Four upright guide rods steer a lift platform, and each needs a foot on the lift's ground base plate. The rod is 25 mm in diameter, with an M8 thread in its end. In the base, on the rod's axis, is a pilot bore of 20.03 mm, 4 mm deep, with a countersunk M8 hole coming through from below. A plain bearing, 40 mm outside and 25.1 mm inside, slides on the rod and must be stopped hard when its lower end is 21.5 mm above the base. If the drive runs on, that stop may take 32 kN on one foot. Side force on the rod is 250 N, up to 140 mm above the base. The base offers a seat of 29 mm radius. Yearly need: 800.

Everything here is round and on one axis, so the foot is turned from C45 bar in one piece and blackened.

A 20 mm spigot, 3 mm long, centres it in the 4 mm deep pilot without touching the bottom. The rod stands in a 25.03 mm socket, 15.5 mm deep, on a 6 mm floor. One M8 screw from below passes through a 9 mm hole and pulls rod, foot and base together.

The foot is 21.5 mm high, so its top is the hard stop itself. That face runs from 26.4 to 40 mm in diameter, matching the bearing's end. Its 709 mm² take 32 kN at 45 MPa.

The lower flange is 50 mm across and stands on a 48 mm face. The side force tips it with 250 × 0.14 = 35 N m. Over a 24 mm lever that asks 1.5 kN of the screw, well within an M8's preload.

The model, in build123d:

```python
"""Guide foot."""

from build123d import *

CLEARANCE = 20
OVERRUN = 2
GROUND_T = 14.5  # 15 mm plate, ground on both faces
LIFT_SEAT_T = 10
BALL_WASHER_RISE = 2
LIFT_BASE_Z = CLEARANCE + LIFT_SEAT_T + BALL_WASHER_RISE
BED_Z = LIFT_BASE_Z + GROUND_T
SPIGOT_H = 3
PLATFORM_Z = 180
GUIDE_D = 25
BUSHING_L = 112
BUSHING_Z = PLATFORM_Z + 2  # the flange lies in a bored recess
GUIDE_FOOT_H, FOOT_FLOOR, FOOT_SPIGOT_D = BUSHING_Z - OVERRUN - BUSHING_L - BED_Z, 6, 20
LEAD_IN = 0.5
CLEAR = {3: 3.4, 4: 4.5, 5: 5.5, 6: 6.6, 8: 9, 10: 11}


def section(points, plane=Plane.XZ):
    """A closed outline as a face, for revolve or extrude."""
    return Face(Wire.make_polygon([plane.from_local_coords(p) for p in points]))


def foot_profile():
    """The rod stands in its socket, the spigot in the lift base, and its top stops the guide bearing."""
    r, bore, hole, spigot, top = GUIDE_D, GUIDE_D / 2 + 0.015, CLEAR[8] / 2, FOOT_SPIGOT_D / 2, GUIDE_FOOT_H
    sole = [(hole, -SPIGOT_H), (spigot - LEAD_IN, -SPIGOT_H), (spigot, LEAD_IN - SPIGOT_H), (spigot, 0), (r - 1, 0), (r, 1)]
    return sole + [(r, 10), (r - 4, 14), (r - 4, top - 1), (r - 5, top), (bore + 0.7, top), (bore, top - 0.7), (bore, FOOT_FLOOR), (hole, FOOT_FLOOR)]


with BuildPart() as piece:
    revolve(section(foot_profile()), Axis.Z)

result = piece.part
```
